- Job: holds the two side plates of a climbing robot's body apart and carries its equipment tray.
- Datum: the bar's middle. z runs across the body, x outward from the wall, y along the body.
- Side plates: inner faces at z = ±90. Each has one countersunk hole for an M5 x 16 screw on the z axis; the plate is 6 mm thick.
- Tray and shelf lie on a plane at x = +10, with M4 screws at z = 55, -25 and -55. They enter up to 10 mm.
- Cable clamps hang from the opposite side, with M4 screws at z = -14, 4 and either 55 or -55. They enter 6 mm.
- The tray's wall stands 9.5 mm from the z axis, toward the middle of the body.
- Load: half of about 2 kg of equipment, in any attitude. Dry indoor use.
- Two per robot, one at each end of the tray; four a year.

The load is small, so screws and room set the size. I use 20 x 15 mm flat bar in 6061: the 15 mm side leaves 2 mm to the tray's wall and 5 mm of metal each side of the M5 thread. It is sawn, then milled to 180 mm, because that length keeps the side plates parallel.

Each end has an M5 thread 12 mm deep for the 10 mm of screw that enters. The five M4 threads go right through the 20 mm depth, so one hole serves the tray from outside and a clamp from inside. Where the two share a hole, the tray's screw enters 8 mm and the clamp's 6 mm, which leaves 6 mm between their tips.

Both bars get the same five holes. A position that one end doesn't use stays empty, and there is only one drawing and no left or right.

The model, in build123d:

```python
"""Outer bar."""

from build123d import *

PITCH = {3: 0.5, 4: 0.7, 5: 0.8, 6: 1, 8: 1.25, 10: 1.5, 14: 2, 25: 1.5}
FRAME_IN = 90
BAR_W = 20
BAR_H = 15
BAR_THREAD = 12
TRAY_SCREW_Z, SHELF_SCREW_Z = 55, -25
LEAD_CLAMPS = {"Foot lead clamp": -14, "Sensor lead clamp": 4}  # their screws, under each outer bar
OUTER_BAR_HOLES = (TRAY_SCREW_Z, SHELF_SCREW_Z, -TRAY_SCREW_Z, *LEAD_CLAMPS.values())
UP = (Align.CENTER, Align.CENTER, Align.MIN)
CUT = Mode.SUBTRACT


def tap_drill(d):
    return round(d - PITCH[d] + 0.01, 1)


def drill_depth(d, thread):
    """Full-diameter depth of the drilling under a blind thread."""
    return round(thread + 3 * PITCH[d])


def blind_hole(d, depth):
    """A drilled hole with its point, down from the current places."""
    Hole(d / 2, depth)
    with Locations((0, 0, -depth - 0.3 * d)):
        Cone(0, d / 2, 0.3 * d, align=UP, mode=CUT)


def tapped_hole(d, thread):
    Hole(d / 2, thread)
    blind_hole(tap_drill(d), drill_depth(d, thread))


def facing(point, way):
    """A place at the point, with its z axis that way."""
    return Plane(point, z_dir=way).location


side_holes = [facing((BAR_W / 2, 0, z), (1, 0, 0)) for z in OUTER_BAR_HOLES]

with BuildPart() as bar:
    Box(BAR_W, BAR_H, 2 * FRAME_IN)
    with Locations([facing((0, 0, k * FRAME_IN), (0, 0, k)) for k in (1, -1)]):
        tapped_hole(5, BAR_THREAD)
    with Locations(side_holes):
        Hole(4 / 2)

result = bar.part
```
